- Holds the output bearing of a robot's base joint and surrounds its gear. Datum: the joint's output face; z runs inward.
- Crossed roller bearing 60 x 90 x 13, from z = 13 to 26. A ring clamps its outer race from the front, with twelve M3 on a 98 mm circle, from 15° on; its face lies at 13.8.
- Turning flange behind the bearing: 88 mm across, from z = 29.
- Torque sensor: flange face at z = 57, 106 mm across, with a pilot of 89.98 mm reaching 3 mm in.
- Through that flange come nine M5 (20°, then every 40°), reaching 10 mm in, three M3 (0°, 120°, 240°) and a 3 mm dowel (330°), all on 98.
- Covers leave 114 mm across, but only 106.6 at their screw bosses (z = 10.5 to 19.5) and 108 at a rib (z = 36 to 41), which closes on 1.5 mm foam tape wound round the housing.
- Tilting moment up to 270 N m when the arm is braked. Grease inside.
- 60 a year.

Two seats must be true to each other, the bearing's and the sensor pilot's, so I turn the housing from 7075-T6 tube and grind both. Anodising leaves them masked.

Outside 106 and bore 90 give an 8 mm wall, which takes M5 threads on the 98 circle with 1.5 mm of metal on either side. At 270 N m the worst screw sees 4 x 270 / (9 x 0.098) = 1,220 N.

Between bearing and gear a lip 2.5 mm thick stands 3.5 mm inward. It backs the outer race and stops 0.5 mm short of the turning flange. The bearing seat starts at z = 14, so the race stands 1 mm proud for the clamp ring.

A groove 96 mm across runs round the outside from z = 23 to 35. It leaves 3 mm over the gear's bore, where the moment gives 14 MPa.

The part in FreeCAD (millimetres):

```python
"""Large output housing."""

import math
import FreeCAD as App
import Part
from FreeCAD import Vector

PITCH = {3: 0.5, 5: 0.8}
TAP_DRILL = {3: 2.5, 5: 4.2}
LEAD = 0.4  # lead-in chamfer
DOWEL = 3


def spaced(count, first=0):
    return tuple(first + 360 * k / count for k in range(count))


BOLTS = spaced(9, 20)
STACK_BOLTS = spaced(3)
DOWEL_ANGLE = 330

d, case, circle, screw = 106, 106, 98, 5
plate, roller, disc = 8, (60, 90, 13), 5
gear, gear_room = 23, 90
flanges, stack = (6, 6), (20, 20, 22)
waist_start, waist_end, waist = 23, 35, 96
clamp_screws = 12

z_roller = plate + 5
z_shoulder = z_roller + roller[2]
z_flange = z_shoulder + 3 + disc
z_case = z_flange + gear
clamp_circle = d - 8


def section(corners):
    """A turned section from corners (diameter, z) or (diameter, z, chamfer), as points in the XZ plane."""
    points, out = [Vector(c[0] / 2, 0, c[1]) for c in corners], []
    for k, (corner, p) in enumerate(zip(corners, points)):
        neighbours = (points[k - 1], points[(k + 1) % len(points)])
        out += [p + (q - p).normalize() * corner[2] for q in neighbours] if len(corner) > 2 else [p]
    return out


def turned(corners):
    points = section(corners)
    profile = Part.Face(Part.makePolygon(points + points[:1]))
    return profile.revolve(Vector(0, 0, 0), Vector(0, 0, 1), 360)


def circle_of(diameter, angles):
    return [(diameter / 2 * math.cos(math.radians(a)), diameter / 2 * math.sin(math.radians(a))) for a in angles]


def drill(part, kind, size, places, z, way, depth):
    """Cuts like holes that enter at z and run along way (+1 or -1): "ream" or "tap"."""
    if kind == "ream":
        end_d, end = size - 0.2, depth + 0.6
    else:
        end_d, end = TAP_DRILL[size], depth + 3 * PITCH[size]
    for diameter, length in ((size, depth), (end_d, end)):
        part = part.cut([Part.makeCylinder(diameter / 2, length, Vector(x, y, z), Vector(0, 0, way)) for x, y in places])
    return part


front, seat_d = z_roller + 1, roller[1]
stack_screw, _, bolt = (length - sum(flanges) for length in stack)

housing = turned([
    (seat_d, front, LEAD), (d, front, LEAD), (d, waist_start), (waist, waist_start),
    (waist, waist_end), (case, waist_end), (case, z_case, LEAD), (gear_room, z_case, LEAD),
    (gear_room, z_shoulder + 2.5), (seat_d - 7, z_shoulder + 2.5), (seat_d - 7, z_shoulder), (seat_d, z_shoulder),
])
housing = drill(housing, "tap", 3, circle_of(clamp_circle, spaced(clamp_screws, 15)), front, 1, 5.5)
housing = drill(housing, "tap", screw, circle_of(circle, BOLTS), z_case, -1, bolt + (screw + 1) / 4)
housing = drill(housing, "tap", 3, circle_of(circle, STACK_BOLTS), z_case, -1, min(stack_screw + 2, 10))
housing = drill(housing, "ream", DOWEL, circle_of(circle, [DOWEL_ANGLE]), z_case, -1, 5)

result = housing
Part.show(result)
```
